Lengths of painted steel cable tray meet end to end along a wall, each joint resting on a bracket. The joiner keeps the ends in line, so that a moving cable chain does not catch, and carries the protective earth from one length to the next. The tray's sides are 150 mm high and 3 mm thick; a raised bead along each side ends 46 mm from the joint. The joiner goes on the outer side, as the chain lies inside. Twenty are needed a year.

The bracket carries the weight, so the joiner only has to align and to conduct. A flat plate 2 mm thick does both.

It is 60 mm long, 30 mm on each side of the joint, and so stays 16 mm clear of the beads. Its height of 140 mm takes up nearly the whole side of the tray, which stops one end from tipping against the other. Four 6.6 mm holes, 80 mm apart in height and 15 mm from the joint, take M6 screws.

Paint would break the earth path. The plate is therefore laser-cut from galvanised sheet and left bare. The screw heads bear on zinc, and toothed washers under the nuts bite through the tray's paint.

The model, in OpenSCAD:

```openscad
// Tray joiner.

$fn = 96;

clear_6 = 6.6;  // ISO 273
joiner = [60, 140, 2];
joiner_screws = [30, 80];
eps = 0.01;

function row(pitch, count) = [for (k = [0 : count - 1]) pitch * (k - (count - 1) / 2)];

function grid(dx, dy, nx = 2, ny = 2, at = [0, 0]) =
    [for (x = row(dx, nx), y = row(dy, ny)) at + [x, y]];

module pierce(points, d, t) {
    for (p = points)
        translate([p[0], p[1], -eps])
            cylinder(d = d, h = t + 2 * eps);
}

module pad(length, w, t, holes, thread) {
    difference() {
        translate([-length / 2, -w / 2, 0])
            cube([length, w, t]);
        pierce(holes, thread, t);
    }
}

pad(joiner[0], joiner[1], joiner[2], grid(joiner_screws[0], joiner_screws[1]), clear_6);
```
